- Leads a 28 mm torch cable into the rear of a robot's forearm and keeps a shaft seal in place.
- Datum: the housing's flat rear face, on the forearm's roll axis.
- The housing has a 68 mm bore and four M4 threads on an 82 mm circle, at 45° to the vertical.
- A 55 × 68 × 8 seal sits in that bore, its outer side 3 mm inside the face.
- A tube of 55 mm outside and 50 mm bore turns in the seal, ±150° at up to 301°/s. Its end lies 1 mm inside the face and must not be touched.
- The cable drags across the entry as the arm moves; no other load.
- Weld spatter and dust outside. 300 needed yearly.

The cable rubs here all day, so the part is acetal: it slides well and won't cut the jacket. It is round throughout and is turned from tube, with four 4.5 mm screw holes drilled in a jig.

A 96 mm flange, 6 mm thick, covers the bore and carries the screws. A 67.9 mm spigot centres it and reaches 3 mm in, just to the seal, so the seal can't work out. Inside the spigot a 57 mm recess clears the turning tube by 1 mm, both round it and at its end.

The bore is 50 mm, the same as the tube's, so the cable meets no step. Its mouth opens to 58 mm over a 4 mm chamfer, where the cable comes in at an angle.

CAD program (build123d, mm):

```python
"""Cable guide. z = 0 is the flange's outer side, 6 mm outside the housing's rear face; z points into the housing."""

import math
from build123d import *

LEAD = 0.5  # lead-in chamfer of seats and pilots
CLEAR = {3: 3.4, 4: 4.5, 5: 5.5, 6: 6.6, 8: 9, 10: 11, 16: 18}
GUIDE, GUIDE_BORE, GUIDE_FLANGE, GUIDE_PCD, GUIDE_SPIGOT = 68, 50, (96, 6), 82, 3  # bush that leads the torch cable in
GUIDE_TUBE = 55
DOWN = (Align.CENTER, Align.CENTER, Align.MAX)
CUT = Mode.SUBTRACT


def under(z, x=0, y=0):
    return Plane((x, y, z), (1, 0, 0), (0, 0, -1))


def polar(r, degrees, u=0, v=0):
    return u + r * math.cos(math.radians(degrees)), v + r * math.sin(math.radians(degrees))


def spots(plane, points):
    """Places on a face; each one's z points out of the metal."""
    return [plane.location * Pos(u, v) for u, v in points]


def circle(plane, pcd, count, start=0):
    return spots(plane, [polar(pcd / 2, start + 360 * k / count) for k in range(count)])


def blended(profile):
    """A profile as a face in the plane of x and z."""
    face = Face(Wire.make_polygon([(p[0], 0, p[1]) for p in profile]))
    for x, z, blend in (p for p in profile if len(p) > 2):
        face = face.fillet_2d(blend, [v for v in face.vertices() if math.hypot(v.X - x, v.Z - z) < 1e-6])
    return face


def turned(profile, plane=Plane.XY, arc=360, start=0):
    """A solid of revolution about the plane's normal."""
    return plane * Solid.revolve(blended(profile).rotate(Axis.Z, start), arc, Axis.Z)


def drill(places, d, depth):
    with Locations(*places):
        Cylinder(d / 2, depth, align=DOWN, mode=CUT)


GUIDE_L = GUIDE_FLANGE[1] + GUIDE_SPIGOT
GUIDE_PROFILE = [(GUIDE_BORE / 2 + 4, 0), (GUIDE_FLANGE[0] / 2 - 1, 0), (GUIDE_FLANGE[0] / 2, 1), (GUIDE_FLANGE[0] / 2, GUIDE_FLANGE[1]), (GUIDE / 2 - 0.05, GUIDE_FLANGE[1]),
                 (GUIDE / 2 - 0.05, GUIDE_L - LEAD), (GUIDE / 2 - LEAD, GUIDE_L), (GUIDE_TUBE / 2 + 1, GUIDE_L), (GUIDE_TUBE / 2 + 1, GUIDE_FLANGE[1]), (GUIDE_BORE / 2, GUIDE_FLANGE[1]), (GUIDE_BORE / 2, 4)]
GUIDE_HOLES = circle(under(0), GUIDE_PCD, 4, 45)

with BuildPart() as guide:
    add(turned(GUIDE_PROFILE))
    drill(GUIDE_HOLES, CLEAR[4], GUIDE_FLANGE[1])

result = guide.part
```
